Level infrared shots at 940 nm, from any direction, must reach a receiver that faces up inside a toy aircraft, and this piece brings them there. It is carried by a cover that itself passes infrared. The datum is the underside of the cover's flat roof, at the rounded front end of a slot 2 mm wide. The roof is 0.95 mm thick. The slot runs 15.2 mm back to the tail face, then down that face to 4.15 mm below the datum, and must be filled flush with a dark strip. The receiver's dome, 3.6 mm across, stands 10 mm ahead of the datum with its top 9.05 mm below it. Opaque bodywork rises to 1.8 mm below the datum in front of the receiver, and to 2.8 mm below it at the sides. We need 100,000 a year.

Black infrared-passing polycarbonate looks dark to the eye and still carries the signal. Its refractive index also does the optical work: inside it, light that meets an air surface at more than about 40° reflects totally.

A hollow cone, 3 mm across and 1.5 mm deep, is therefore sunk in the top of a round pipe. Its 45° flanks turn level light straight down, from all round. The cone ends above the bodywork, which would otherwise shade it. The pipe tapers from 3.8 to 3 mm and stops 0.4 mm above the dome, so it can't press on the receiver.

The strip is 1.9 mm wide for the 2 mm slot. Below it a flange 4 mm wide and 1 mm thick gives the cement its area. The gate goes on the pipe's side, below the cone, where the cover hides it. From the flange, the melt would reach the pipe through a neck 1.9 by 1 mm, which freezes long before the thick pipe does, and voids or sunken flanks would scatter the light. One injection moulding makes strip, flange and pipe.

CAD program (CadQuery, mm):

```python
"""Infrared window. A strip that fills the cover's slot, on a flange that is cemented under it and carries the light pipe; the origin is on the flange, at the slot's round end."""

import cadquery as cq

LID = 0.95  # wall of the cover
PLAY = 0.1  # between the strip and its slot in all, half of it on each side
COVER_SEAT, COVER_TOP, COVER_END = 26.5, 31.6, -41.7
SLOT_W, SLOT_START = 2, -26.5
WINDOW_FLANGE = (4, 1)
RECEIVER, RECEIVER_Y = (5, 4, 4), -16.5
PIPE_TOP, PIPE_FOOT, PIPE_CONE, PIPE_GAP = 3.8, 3, 3, 0.4
PIPE_Y = RECEIVER_Y - SLOT_START + PLAY / 2  # from the window's origin
BOARD_Z = 16.8
BOARD_T = 0.8
BOARD_TOP = BOARD_Z + BOARD_T

drop = COVER_TOP - LID - BOARD_TOP - RECEIVER[2] - PIPE_GAP
length, wide, thick = SLOT_START - COVER_END - 0.25, SLOT_W - PLAY, WINDOW_FLANGE[1]

flange = (
    cq.Workplane("XY", origin=(0, -length / 2 + 1, -thick))
    .box(WINDOW_FLANGE[0], length - 0.2, thick, centered=(True, True, False))
    .edges("|Z")
    .fillet(0.8)
)
arm = cq.Workplane("XY", origin=(0, 0, -thick)).box(wide, PIPE_Y, thick, centered=(True, False, False))

pipe = (
    cq.Workplane("XZ", origin=(0, PIPE_Y, 0))
    .polyline([(0, 0), (PIPE_TOP / 2, 0), (PIPE_FOOT / 2, -drop), (0, -drop)])
    .close()
    .revolve(360, (0, 0, 0), (0, 1, 0))
)
cone = (
    cq.Workplane("XZ", origin=(0, PIPE_Y, 0))
    .polyline([(0, 0), (PIPE_CONE / 2, 0), (0, -PIPE_CONE / 2)])
    .close()
    .revolve(360, (0, 0, 0), (0, 1, 0))
)

strip = (
    cq.Workplane("XY")
    .moveTo(-wide / 2, -wide / 2)
    .threePointArc((0, 0), (wide / 2, -wide / 2))
    .lineTo(wide / 2, -length)
    .lineTo(-wide / 2, -length)
    .close()
    .extrude(LID)
)

# the leg down the tail wall
leg_height = COVER_TOP - LID - COVER_SEAT
leg = (
    cq.Workplane("XY", origin=(0, 0.6 - length, -leg_height))
    .rect(wide - 0.1, 1.1)
    .workplane(offset=leg_height)
    .rect(wide, 1.2)
    .loft(ruled=True)
)

result = flange.union(arm).union(pipe).cut(cone).union(strip).union(leg)
```
